The robot's gripper bolts to this part, which also houses a teach button and the gripper's connector. Datum: the seat on the adapter at z = 0, tool toward +z.

- Tool face at z = 34, to ISO 9409-1-50-4-M6: Ø63 rim, Ø31.5 recess, four M6 (first at 45°) and a Ø6 pin hole (at 0°) on Ø50.
- Adapter: Ø57.96 pilot, 2.5 mm high. Eight M3 x 35 screws on Ø70, at 30° steps except 0°, 90°, 180° and 270°; heads bear at z = 24. Ø3 dowel at radius 33, 105° counter-clockwise as seen from the adapter.
- A Ø74 to Ø78 light ring is squeezed against the seat's edge.
- Inside: a Ø56 board and its leads need 20 mm of depth.
- Button: M12 x 0.75, Ø14 head, at 0°, z = 14. Connector: M16 x 1.5, 18 mm hexagon, at 180°, z = 13.
- Load: 157 N, 100 mm beyond the face; 70 Nm peak.
- IP54; 500 a year.

The part is a cup: a floor with the standard tool face, and a wall that reaches back to the adapter. I turn it from 6061 and drill it from both ends and both sides, then anodise it.

The outside is Ø78, flush with the light ring, and the bore is Ø58 for the board. The 10 mm wall between them has two uses. The long M3 screws run through it lengthwise, and the button and connector thread into it from the sides. Flat spot faces give both a sealing seat on the round wall. The screws skip 0° and 180°, so they miss both threads.

The bore is 21.5 mm deep, enough for board and leads. That leaves 6.5 mm of floor behind the 6 mm recess, and 12.5 mm at the M6 holes, which are blind, so no dirt gets in.

The M3 heads sink 3.5 mm into the shoulder round the Ø63 rim, clear of any gripper plate. Their holes come out inside the light ring, so bare heads would let water in to the board and miss IP54. I therefore have each screw put in with a ring of sealant under its head, and the sealant renewed whenever the flange has been off.

The model, in CadQuery:

```python
"""Tool flange. Here the tool lies toward -z and the seat on the adapter is at z = -12, so the brief's z is -12 minus this z."""

import math
import cadquery as cq

TOOL_OFFSET = 106
OUT = 60  # seam to the branch's axis
EDGE, LEAD = 0.3, 0.5  # broken edge, lead-in
LINK_SCREWS = 12
STEP_L, LIGHT_L, TOOL_D, TOOL_SHOULDER, TOOL_L = 7.5, 4.5, 78, 39.5, TOOL_OFFSET - OUT
ISO_RIM, ISO_CIRCLE, ISO_RECESS, ISO_DEPTH = 63, 50, 31.5, 6  # ISO 9409-1-50-4-M6
BUTTON_Z = 26
BUTTON_D = 14
BUTTON_SUNK = 2
BUTTON_THREAD = 12
SOCKET_Z = 25
SOCKET_SPOT = (21, 1.7)
SOCKET_THREAD = 16
TOOL_BORE = 58
TOOL_FLOOR = 33.5
TOOL_CIRCLE = 70
TOOL_SCREW = 3
SCREW_CLEARANCE, SCREW_HEAD = 3.4, 6
WALL_DEPTH = 12  # of the button's and the socket's threads
POINT = 0.3  # height of a drill's point over its diameter

TOOL_SEAT = -STEP_L - LIGHT_L
TOOL_HEADS = TOOL_SCREW + 0.5 - TOOL_SHOULDER


def blind_hole(d, depth, drill_d, drill_depth):
    """A tapped or reamed hole with the drilled end beyond it, from the origin along +z."""
    return (
        cq.Workplane("XZ")
        .polyline([
            (0, 0), (d / 2, 0), (d / 2, depth), (drill_d / 2, depth),
            (drill_d / 2, drill_depth), (0, drill_depth + POINT * drill_d),
        ])
        .close()
        .revolve(360, (0, 0), (0, 1))
    )


# Turned body
recess_r, rim_r, tool_r, bore_r = ISO_RECESS / 2, ISO_RIM / 2, TOOL_D / 2, TOOL_BORE / 2
body = (
    cq.Workplane("XZ")
    .polyline([
        (0, ISO_DEPTH - TOOL_L),
        (recess_r, ISO_DEPTH - TOOL_L),
        (recess_r, -TOOL_L + LEAD), (recess_r + LEAD, -TOOL_L),
        (rim_r - LEAD, -TOOL_L), (rim_r, -TOOL_L + LEAD),
        (rim_r, -TOOL_SHOULDER),
        (tool_r - LEAD, -TOOL_SHOULDER), (tool_r, -TOOL_SHOULDER + LEAD),
        (tool_r, TOOL_SEAT - EDGE), (tool_r - EDGE, TOOL_SEAT),
        (bore_r + EDGE, TOOL_SEAT), (bore_r, TOOL_SEAT - EDGE),
        (bore_r, -TOOL_FLOOR),
        (0, -TOOL_FLOOR),
    ])
    .close()
    .revolve(360, (0, 0), (0, 1))
)

# Tool screws
# Eight of twelve places 30 degrees apart: 0, 90, 180 and 270 degrees are left out, which keeps the screws clear of the button and the socket.
screw_angles = [math.radians(k * 360 / LINK_SCREWS) for k in range(LINK_SCREWS) if k % 3]
screw_points = [(TOOL_CIRCLE / 2 * math.cos(a), TOOL_CIRCLE / 2 * math.sin(a)) for a in screw_angles]
shoulder = cq.Workplane("XY", origin=(0, 0, -TOOL_SHOULDER)).pushPoints(screw_points)
# sealant under each head: they open inside the light ring
body = (
    body
    .cut(shoulder.circle(SCREW_CLEARANCE / 2).extrude(TOOL_SHOULDER + TOOL_SEAT))
    .cut(shoulder.circle(SCREW_HEAD / 2).extrude(TOOL_SHOULDER + TOOL_HEADS))
)

# ISO 9409 threads and pin
iso_thread = blind_hole(6, 8.5, 5, 10.1)
for k in range(4):
    body = body.cut(
        iso_thread.translate((ISO_CIRCLE / 2, 0, -TOOL_L)).rotate((0, 0, 0), (0, 0, 1), 45 + k * 90)
    )
body = body.cut(blind_hole(6, 7, 5.8, 7.6).translate((ISO_CIRCLE / 2, 0, -TOOL_L)))

# Tool dowel
body = body.cut(
    blind_hole(3, 4.5, 2.8, 5.1)
    .rotate((0, 0, 0), (1, 0, 0), 180)
    .translate((TOOL_CIRCLE / 2 - 2, 0, TOOL_SEAT))
    .rotate((0, 0, 0), (0, 0, 1), 105)
)

# Button
button = cq.Workplane("YZ", origin=(TOOL_D / 2, 0, -BUTTON_Z))
body = (
    body
    .cut(button.circle(BUTTON_D / 2 + 1).extrude(-BUTTON_SUNK))
    .cut(button.circle(BUTTON_THREAD / 2).extrude(-WALL_DEPTH))
)

# Socket
socket = cq.Workplane("YZ", origin=(-TOOL_D / 2, 0, -SOCKET_Z))
body = (
    body
    .cut(socket.circle(SOCKET_SPOT[0] / 2).extrude(SOCKET_SPOT[1]))
    .cut(socket.circle(SOCKET_THREAD / 2).extrude(WALL_DEPTH))
)

result = body
```
